Two equal plates, side by side, form the crank that shuts a vacuum gate valve and locks it. Design one plate. Datum: the anchor pin, with x toward the knee pin.

- Four pins of 3.96 mm, of aged 17-4PH: anchor (0, 0), knee (39, 0), drive (16.5, −10.5) and stop (31, 1).
- Other links work in the 4.2 mm gap between the plates; the pins hold the pair together.
- The crank turns 75° about the anchor.
- Worst case, for the pair, with the crank locked: 890 N at the drive pin with a 17 mm lever about the anchor, balanced by 1,060 N at the knee and 840 N at the stop pin, both square to x and opposed. Another 800 N of thrust runs along x.
- Play at anchor and knee reduces the force on the valve's seal, and nothing can be adjusted later.
- Ultra-high vacuum (10⁻¹¹ mbar), no grease, bakes at 200 °C.
- 1,200 plates a year.

Bending decides this plate. The weakest section runs through the stop pin's hole, where the knee's load bends the pair with 1,060 · 8 = 8,480 N·mm. Half of that on 31 mm³ gives about 137 MPa, and the thrust adds 400 / 15 = 27 MPa. 17-4PH, aged after cutting, has ample reserve and also gives the pin holes a hard wall.

A hard wall alone doesn't stop galling. The pins are of the same steel and turn dry: 800 N of thrust on 2 · 2.5 · 4 = 20 mm² presses them with 40 MPa, and this pair can gall from about 15 MPa. With bare pins, the crank could seize. So the pins' designer is asked for a sputtered film of molybdenum disulphide on all four, about 1 µm thick and put on after ageing. It works dry in vacuum and stands the bake. It adds 0.002 mm to a pin's diameter, for which the play of 0.04 mm has room, so the holes stay at 4 mm.

The outline is flat, so it is laser-cut from 2.5 mm sheet. The four holes are reamed to 4 mm before ageing. Ageing at 480 °C shrinks the steel by about 0.05%, so the anchor and knee holes are reamed 0.02 mm further apart than drawn.

A bar 10 mm wide with round ends leaves 3 mm of metal round the end holes. An ear of the same width carries the drive pin, and 1.5 mm fillets ease the corners where it leaves the bar.

Anchor and knee holes lie 0.02 mm further out than their pins. Thrust pushes each pin to the inner side of its hole, so under load the pins stand at their true distance.

The part in OpenSCAD (millimetres):

```openscad
// Crank plate. Its ear carries the drive pin.

$fn = 96;

EDGE = 0.4;
PLAY = 0.04;
PIN_D = 4;
THIN = 2.5;
BEAR = PLAY / 2;  // the seating thrust presses each pin to one side of its hole, so the holes that carry it lie so much further out
LINK_W = 10;
UPPER_L = 39;
DRIVE_R = 16.5;
DRIVE_OFF = 10.5;
DRIVE_FILLET = 1.5;
STOP_BACK = 8;
STOP_OFF = 1;

module slot(from, to, width) {
    hull()
        for (end = [from, to])
            translate(end) circle(d = width);
}

module outline() {
    offset(r = -DRIVE_FILLET) offset(delta = DRIVE_FILLET)
        union() {
            slot([0, 0], [UPPER_L, 0], LINK_W);
            slot([DRIVE_R, -2 * EDGE], [DRIVE_R, -DRIVE_OFF], LINK_W);
        }
}

linear_extrude(THIN)
    difference() {
        outline();
        for (pin = [[-BEAR, 0], [UPPER_L + BEAR, 0], [DRIVE_R, -DRIVE_OFF], [UPPER_L - STOP_BACK, STOP_OFF]])
            translate(pin) circle(d = PIN_D);
    }
```
